Outer length of a multirotor's spray boom: it holds the end nozzle and also carries the liquid to it, at 3 bar and at most 5. It comes off for transport.

Its inner end slides into a coupler with a 14.2 mm socket, 46 deep, and stops on a shoulder: that is the datum. An O-ring, 13 mm inside as it lies in its groove, sits 22 out from there, and a set screw bears at 37. The nozzle's centre is at 974. It hangs from an elbow with the same 14.2 mm bore, bonded on over 20 mm, whose shoulder is at 964. A brace holds the wing up at 299, by a collar bored 14.05.

Someone will push the nozzle sideways with 30 N, where the brace doesn't help. Crop chemicals inside and out. Build 400 a year.

The sideways push decides the wall. From nozzle to coupler mouth is 928 mm, so 30 N makes 28 N m. A 14 x 1.5 tube has a section modulus of 167 mm³ and sees 167 MPa, against about 240 MPa for 6061-T6. Pressure hardly counts beside that.

So the wing is plain tube, sawn to 964 to run from shoulder to shoulder. Its 11 mm bore is the liquid's way, which saves a hose that crop could catch.

The inner end has to enter the O-ring without cutting it. A taper 2 mm long at 20 degrees takes the end down to 12.5 mm, smaller than the ring's 13 mm, and is turned after sawing. The bore is then lined with epoxy against the chemicals. The outside stays unpainted, so that the sockets and the collar keep their fit. Left bare, though, it would miss the need for chemicals outside, and its first 22 mm, up to the O-ring, stand in the liquid as well. So it is clear anodised, 10 µm and sealed, after turning and before the lining. That adds about 0.01 mm to the diameter, so the 14.05 mm collar still slides on. Epoxy holds poorly on a sealed film, so the bore is plugged during anodising and sealing, and the last 20 mm, where the elbow is bonded on, are masked. Only the set screw bites through the film, under its own point and 15 mm outside the O-ring.

The model, in CadQuery:

```python
"""Boom wing."""

import math

import cadquery as cq

HALF_W = 12
BOOM_D = 14
BOOM_CLAMP_X = 196
BOOM_WALL = 1.5  # a push of 40 N at a tip bends it; the sockets bear more
COUPLER_X = BOOM_CLAMP_X + HALF_W / 2
COUPLER_L = 100
COUPLER_SLIP = 46
ELBOW_X = 1200
ELBOW_BOND = 20
WING_X = COUPLER_X + COUPLER_L - COUPLER_SLIP
WING_LEAD, WING_LEAD_ANGLE = 2, 20  # a taper that leads the wing through the O-ring
WING_L = ELBOW_X + ELBOW_BOND - WING_X

outer_r = BOOM_D / 2
bore_r = outer_r - BOOM_WALL
lead_r = outer_r - WING_LEAD * math.tan(math.radians(WING_LEAD_ANGLE))

# Once turned, it is clear anodised, 10 µm and sealed, with its bore plugged and the last ELBOW_BOND masked; then the bore is lined with epoxy.
wing = (
    cq.Workplane("XZ")
    .polyline(
        [
            (bore_r, 0),
            (lead_r, 0),
            (outer_r, WING_LEAD),
            (outer_r, WING_L),
            (bore_r, WING_L),
        ]
    )
    .close()
    .revolve(360, (0, 0), (0, 1))
)

result = wing
```
